All drives in the tail of an underwater vehicle are built on one plate, which then slides in from the front. Places count from the axis, seen from astern.

- Seat: 104.4 mm across, with a ledge outside a radius of 48 mm; four M4 screws at a radius of 46 mm, on the diagonals
- Motor: 22 mm pilot, four M3 on a 28 mm circle, on the diagonals; 20 W of heat
- A cooling block, 20 mm wide, touches the plate at the lower starboard M4 screw, from a radius of 42 mm outward
- Two servo brackets: M3 at 22.5 and 43.5 mm, one pair to starboard (0.8 mm up), one pair below (0.8 mm to starboard)
- A holder: 2.9 mm self-tapping screws at 20 mm to port, 12 mm up and down
- Two pushrods, 5 x 2 mm, pass at 33 to starboard and 20 down, and at 20 to port and 33 down, with 3.5 mm of sideways swing
- It must be possible to pull it out by hand

Two a year.

Heat settles the material. The motor's 20 W has to cross 28 mm of plate to the cooling block. Even if it kept to a strip 20 mm wide and 6 mm thick, which the starboard pushrod's window narrows to 12 mm at one point, aluminium would warm by about 35 °C along the way; a plastic plate would cook the motor.

Everything bolts to flat faces, so the part is a disc, 104 mm across and 6 mm thick, laser-cut in one go with its large openings. The screw holes are drilled afterwards. They have clearance, 4.5 mm for M4 and 3.4 mm for the smaller screws, while the 22.2 mm centre hole locates the motor on its pilot.

Each pushrod gets a window of 16 x 9 mm, turned to suit its linkage, which leaves room for its swing. Two holes of 20 mm, above and to port where nothing else is fixed, let two fingers draw the whole drive out of the tail.

CAD program (OpenSCAD, mm):

```openscad
/* Motor plate. */

$fn = 96;

QUARTERS = [0, 90, 180, 270];
GEAR_MOTOR_PILOT = 22;
GEAR_MOTOR_PCD = 28;
PLATE_T = 6;
PLATE_D = 104;
PLATE_SCREW_R = 46;
HEAT_AT = 225;  // the cooling block's angle, from the top toward port
YOKE_STEP = 18.8;
SERVO_Y = 33;
HORN_TOP = 16.6;
SERVO_Z = HORN_TOP - YOKE_STEP;
BRACKET_T = 6;
BRACKET_SCREWS = [22.5, 43.5];
PUSHROD_T = 2;
PUSHROD_WINDOW = [16, 9];
PIVOT_L = 2.3;
PUSHROD_Z = -YOKE_STEP - (PIVOT_L + PUSHROD_T) / 2;
CHANNELS = [0, -90];  // the elevator's linkage is the rudder's, turned about the hull's axis
HOLDER_SCREWS = [[-20, -12], [-20, 12]];
CLEAR_M3 = 3.4;
CLEAR_M4 = 4.5;

module hole(d, places) {
    for (p = places) translate(p) circle(d = d);
}

function polar(r, angles) = [for (a = angles) r * [cos(a), sin(a)]];

// The four M4 screws; the last is the cooling block's.
function plate_screws() = polar(PLATE_SCREW_R, [for (a = QUARTERS) HEAT_AT + 180 + a]);

// A part of the rudder's linkage across the hull, and its twin of the elevator's.
module both_channels() {
    for (turn = CHANNELS) rotate(turn) children();
}

module rounded_rectangle(size, r) {
    offset(r = r) square([size[0] - 2 * r, size[1] - 2 * r], center = true);
}

linear_extrude(PLATE_T)
    difference() {
        circle(d = PLATE_D, $fn = 240);
        circle(GEAR_MOTOR_PILOT / 2 + 0.1);
        both_channels()
            translate([SERVO_Y, PUSHROD_Z + PUSHROD_T / 2])
                rounded_rectangle(PUSHROD_WINDOW, 3);
        hole(20, polar(SERVO_Y, [90, 180]));  // finger holes
        hole(CLEAR_M4, plate_screws());
        hole(CLEAR_M3, polar(GEAR_MOTOR_PCD / 2, [for (a = QUARTERS) a + 45]));
        hole(CLEAR_M3, HOLDER_SCREWS);
        both_channels()
            hole(CLEAR_M3, [for (y = BRACKET_SCREWS) [y, SERVO_Z + BRACKET_T / 2]]);
    }
```
